- Closes the front end of a farm carrier's chassis, a folded steel channel 630 mm wide and 476 high outside, with 13.8 mm outer bend radii at the bottom.
- Datum: middle of the channel's underside.
- Two upright walls, 4.76 thick, meet its back with their outer faces 200 either side of the middle, up to 425. A cross tube lies behind it above that.
- 260 m³/h of cooling air must leave between those walls. No finger may get in.
- A draw-wire sensor sits behind it at height 339: a 90 mm cube with a nose 35 mm across pointing forward, and M5 screws 58 either side.
- Body covers are held in front by M5 screws at 238 and 304 either side, at heights 143 and 340. Between 204 either side they stand 21 clear of the plate, open at top and bottom.
- Mud, stones and spray. 100 a year.

The plate closes a folded steel channel and is welded to it, so I use plate that welds well: S355, 4.76 mm, cut by laser. It covers the full 630 x 476 end, and its lower corners have a 13.8 mm radius to follow the channel's bends.

The air gets 51 upright slots of 70 x 8 mm in three rows of 17. They are too narrow for a finger. Together they open about 27,900 mm², so 260 m³/h passes at 2.6 m/s. The rows end 164 mm from the middle, inside the two walls, and at height 259, below the sensor's body.

The sensor's nose passes through a 36 mm hole. All ten M5 screws go into threads tapped straight into the plate; 4.76 mm holds nearly six turns, so no loose nuts are needed. The outer edges are broken by 0.3 mm so that they don't cut hands and the coating holds on them.

CAD program (CadQuery, mm):

```python
"""Front plate. x runs to the rear and z up; the origin lies 162 below the middle of the channel's underside."""

import cadquery as cq

PLATE = 4.76
BEND_RADIUS = 9  # inside radius of a bend
EDGE_BREAK = 0.3  # the plate's outline is broken by this on both faces
AIR_SLOT, AIR_PITCH = (70, 8), 20  # outlets for the fans' air, too narrow for a finger
TUB_END, TUB_SIDE, TUB_BOTTOM, TUB_TOP = 619.5, 315, 162, 638
FLOOR = TUB_BOTTOM + PLATE
CORNER_SCREW_Y, CORNER_SCREW_Z = (238, 304), (305, 502)
WIRE_Z = 501
WIRE_HOLE = 36
WIRE_SCREW_Y = 58
BOTH = (-1, 1)

CORNER_SCREWS = [(k * y, z) for k in BOTH for y in CORNER_SCREW_Y for z in CORNER_SCREW_Z]
WIRE_SCREWS = [(k * WIRE_SCREW_Y, WIRE_Z) for k in BOTH]
AIR_ROW_PITCH = AIR_SLOT[0] + 12

plate = (
    cq.Workplane("YZ", origin=(-TUB_END, 0, 0))
    .center(0, (TUB_TOP + TUB_BOTTOM) / 2)
    .rect(2 * TUB_SIDE, TUB_TOP - TUB_BOTTOM)
    .extrude(PLATE)
    .edges("|X")
    .edges("<Z")
    .fillet(BEND_RADIUS + PLATE)
    .faces("<X or >X")
    .edges()
    .chamfer(EDGE_BREAK)
)

plate = (
    plate.faces(">X")
    .workplane(origin=(0, 0, 0))
    .pushPoints(CORNER_SCREWS + WIRE_SCREWS)
    .hole(5)  # M5
    .pushPoints([(0, WIRE_Z)])
    .hole(WIRE_HOLE)
)

# the cooling air leaves here, into the gap behind the body covers
plate = (
    plate.faces(">X")
    .workplane(origin=(0, 0, FLOOR + 55 + AIR_ROW_PITCH))
    .rarray(AIR_PITCH, AIR_ROW_PITCH, 17, 3)
    .slot2D(*AIR_SLOT, angle=90)
    .cutBlind(-(PLATE + 1))
)

result = plate
```
